Job: pass the pull of a balance's pan carrier to the short arm of its lever, while adding as little stiffness as possible. Heights are from the lower screw.

Needs:
- Two clamp faces lie in one upright plane. Each has an M2.5 screw with a 6 mm washer, the upper one 26 mm above the lower.
- The carrier's face ends 3 mm above the lower screw. The lever's face begins 3 mm below the upper one.
- The lever turns by ±0.15° about an axis 21 mm up, and the link should bend at that height.
- The carrier moves straight up and down, so the link must also bend near its lower end.
- The window behind it is 11 mm wide.
- Always in tension: 14.5 N at overload.
- No play, no friction, no creep, not magnetic.
- Quantity: 3,000 a year.

A link without play or friction that only ever pulls can be a plain thin strip. I blank it from beryllium copper 0.1 mm thick, a spring material that creeps little and is not magnetic. It must stay flat and free of burrs.

The strip is 7 mm wide and 32 mm long, with a 2.8 mm hole for each screw. Round notches of 1.8 mm radius narrow it to 3.4 mm at two heights, 5 mm and 21 mm above the lower screw. The upper waist is level with the lever's axis, and the lower one is just clear of the carrier's face. The strip is least stiff there, so it bends there first.

At overload a waist carries 14.5 / (3.4 x 0.1) = 43 MPa. Bending by 0.15° over some 3 mm adds about 6 MPa. Both are small for this alloy, so thinness can serve the low stiffness.

CAD program (FreeCAD, mm):

```python
"""Coupling flexure, drawn lying flat: y is its height, and the lower screw is at y = 11."""

import FreeCAD as App
import Part
from FreeCAD import Vector

STRIP_T = 0.1
STRIP_W = 7
STRIP_PITCH = 10
PIVOT_Z = 32
LOWER_NECK = 16
HALF_PITCH = STRIP_PITCH / 2


def make_strip(*necks):
    """A flexure along y: a screw hole at each end and a waist at each neck."""
    ends = (necks[0] - HALF_PITCH, necks[-1] + HALF_PITCH)
    blank = Part.makeBox(STRIP_W, ends[1] - ends[0] + 6, STRIP_T,
                         Vector(-STRIP_W / 2, ends[0] - 3, 0))
    corners = [e for e in blank.Edges if abs(e.CenterOfMass.z - STRIP_T / 2) < 1e-6]
    blank = blank.makeFillet(1, corners)
    waists = [Part.makeCylinder(1.8, STRIP_T, Vector(s * STRIP_W / 2, y, 0))
              for y in necks for s in (-1, 1)]
    holes = [Part.makeCylinder(1.4, STRIP_T, Vector(0, y, 0)) for y in ends]
    return blank.cut(waists + holes)


strip = make_strip(LOWER_NECK, PIVOT_Z)

result = strip
Part.show(result)
```
